In the connector of a car charging cable, the earth contact joins the car's 2.8 mm pin to the cable's earth core. Datum: the floor of a pocket in the plastic carrier's rear, into which the contact is pushed from behind.

- Carrier: a bore of 6.85 mm that narrows to 6.24 mm at a lip 35.5 mm ahead. The pocket behind the datum is 9.2 mm across and 2 mm deep.
- Retainer: a plate that closes the pocket, with a 7.3 mm hole.
- Pin: allow it 26 mm of depth from the contact's mouth.
- Grip on the pin: a bought louvred band, 10 mm long, for a 3.8 mm seat.
- Seal: an O-ring 5 x 1 mm. Rain that enters at the front must not pass to the rear.
- Wires: a 10 mm² stranded core and a thin signal wire, soldered, then potted.
- Current: signals only in normal use; up to 5 kA in a fault, until the breaker opens.
- 20,000 a year.

Every surface here is round about one axis, so the socket is turned, from free-cutting brass. Silver plating keeps the contact faces conducting and takes solder.

The pin's bore is 3.0 mm and blind. With the O-ring outside, that stops rain from passing either through the contact or round it. The ring's groove is 5.25 mm across, which squeezes the 1 mm cord by about 20% in the carrier.

At the mouth a 3.8 mm seat takes the band, which the carrier's lip, 0.5 mm ahead, keeps in. A 6.7 mm guide at the rear centres the socket; ahead of it the 6 mm body clears the narrowing bore. The 9 x 2 mm collar is trapped between carrier and retainer.

The solder cup, 4.5 mm across and 9 mm deep, has 15.9 mm² for the 10 mm² core and the thin wire. The thinnest metal, round the band, is 0.785 x (6² - 3.8²) = 17 mm². Its heating in a fault is to be tested.

The part in CadQuery (millimetres):

```python
"""Earth socket."""

import cadquery as cq

COLLAR_T = 2
SOCKET_L = 35
BARREL_L = 12
SOCKETS = {"power": (3.6, 7, 9, 7, 4.5), "earth": (2.8, 6, 9, 7, 4.5), "signal": (1.5, 4, 6, 3.5, 1.5)}  # pin, body, collar, barrel, solder cup
PIN_DEEP, PIN_PLAY, MOUTH, CUP_DEEP = {"power": 26, "earth": 26, "signal": 18}, 0.2, 0.2, 9
BAND_L = 10
BAND_ROOM = 1
JOURNAL, JOURNAL_L, RING_GROOVE = 0.7, 4.5, (0.75, 1.8, 1.4)  # over the body; the groove for an O-ring of 1 mm cord: under the body, start, width


def turned(points):
    """Points (r, z), revolved about z."""
    return cq.Workplane("XZ").polyline(points).close().revolve(360, (0, 0, 0), (0, 1, 0))


def ring(bore, d, h):
    return cq.Workplane("XY").circle(d / 2).circle(bore / 2).extrude(h)


kind = "earth"

pin, body, collar, barrel, cup = SOCKETS[kind]
bore, seat, journal, end = pin + PIN_PLAY, pin + BAND_ROOM, body + JOURNAL, -COLLAR_T - BARREL_L
floor, shoulder = SOCKET_L - PIN_DEEP[kind], SOCKET_L - BAND_L
socket = turned([
    (0, floor - 0.3 * bore), (bore / 2, floor), (bore / 2, shoulder), (seat / 2, shoulder),
    (seat / 2, SOCKET_L - MOUTH), (seat / 2 + MOUTH, SOCKET_L), (body / 2, SOCKET_L), (body / 2, JOURNAL_L + 1),
    (journal / 2, JOURNAL_L), (journal / 2, 0), (collar / 2, 0), (collar / 2, -COLLAR_T),
    (barrel / 2, -COLLAR_T), (barrel / 2, end), (cup / 2, end), (cup / 2, end + CUP_DEEP),
    (0, end + CUP_DEEP + 0.3 * cup),
])
socket = socket.cut(ring(body - RING_GROOVE[0], collar, RING_GROOVE[2]).translate((0, 0, RING_GROOVE[1])))

result = socket
```
